Under a survey boat's floor, an echo sounder's transducer must look straight down, although the floor slopes 2.2 degrees nose down. Design the piece that holds it. The transducer is a puck 60 mm across and 24 mm high, with a 6 mm lead leaving its starboard side 16 mm above its face. Above is a flat pad, 76 mm wide and 124 mm long, with two M5 threads 10 mm deep, 46 mm ahead of and behind its centre. Nothing may hang more than 35 mm below the pad, where the hull's own bottom line protects it. Water passes at up to 1.5 m/s, with a drag of a few newtons, and carries grit. The yearly need is 20.

A wedge takes out the slope. It is 30 mm thick in the middle and grows toward the stern at 2.2 degrees, to just over 32 mm, which stays inside the 35 mm allowed.

At 20 a year, PA12 printed from powder needs no mould and gives the tilted pocket at no extra cost. The pocket is 60.4 mm across and 24 mm deep, square to the sloping face, so the puck sits flush. About 5 mm of floor remains behind it at the thinnest place.

A 7 mm slot, open to the face, lets the lead drop in with the puck. Nothing in the shoe's shape keeps the puck from falling out, so it is glued in: epoxy round its roughened side fills the 0.2 mm gap, and its face stays clean. The two screws seat 17 mm from the pad: an M5 × 25 then enters its thread by 8 mm, and its head lies about 6 mm or more below the face. The plan has 36 mm corners and the lower rim a 5 mm radius, which helps weed to slide off.

The model, in FreeCAD:

```python
"""Transducer shoe. Drawn upside down: the origin is the middle of the pad's face, z points down, y aft and x to starboard."""

import FreeCAD as App
import Part
from FreeCAD import Vector

TRIM = 2.2
SOUNDER_CABLE_D = 6
PUCK_D = 60
PUCK_H = 24
SHOE, SHOE_H, SHOE_SCREW_Y, SHOE_SEAT = (76, 124), 30, 46, 17
CLEAR = {3: 3.4, 4: 4.5, 5: 5.5, 6: 6.6, 8: 9}
Z = Vector(0, 0, 1)
SIDES = (1, -1)  # aft, forward


def hole(d, start, way, depth):
    return Part.makeCylinder(d / 2, depth, start, way)


PUCK = App.Placement(Vector(0, 0, SHOE_H), App.Rotation(Vector(1, 0, 0), TRIM))  # the middle of the transducer's face, tilted to lie level under the sloping floor

part = Part.makeBox(SHOE[0], SHOE[1], 2 * SHOE_H, Vector(-SHOE[0] / 2, -SHOE[1] / 2, 0))
upright = [e for e in part.Edges if e.BoundBox.ZLength > SHOE_H]
part = part.makeFillet(36, upright)

# everything beyond the tilted face goes, and its rim is rounded
beyond = Part.makeBox(200, 200, 100, Vector(-100, -100, 0)).transformed(PUCK.toMatrix())
part = part.cut(beyond)
rim = [e for e in part.Edges if e.BoundBox.ZMin > SHOE_H / 2]
part = part.makeFillet(5, rim)

# pocket for the transducer and slot for its cable
pocket = Part.makeCylinder(PUCK_D / 2 + 0.2, 2 * PUCK_H, Vector(0, 0, -PUCK_H))
part = part.cut(pocket.transformed(PUCK.toMatrix()))
slot = Part.makeBox(SHOE[0], SOUNDER_CABLE_D + 1, PUCK_H - 3, Vector(0, -SOUNDER_CABLE_D / 2 - 0.5, 4 - PUCK_H))
part = part.cut(slot.transformed(PUCK.toMatrix()))

for way in SIDES:
    part = part.cut(hole(CLEAR[5], Vector(0, way * SHOE_SCREW_Y, 0), Z, SHOE_SEAT))
    part = part.cut(hole(10, Vector(0, way * SHOE_SCREW_Y, SHOE_SEAT), Z, SHOE_H))

result = part
Part.show(result)
```
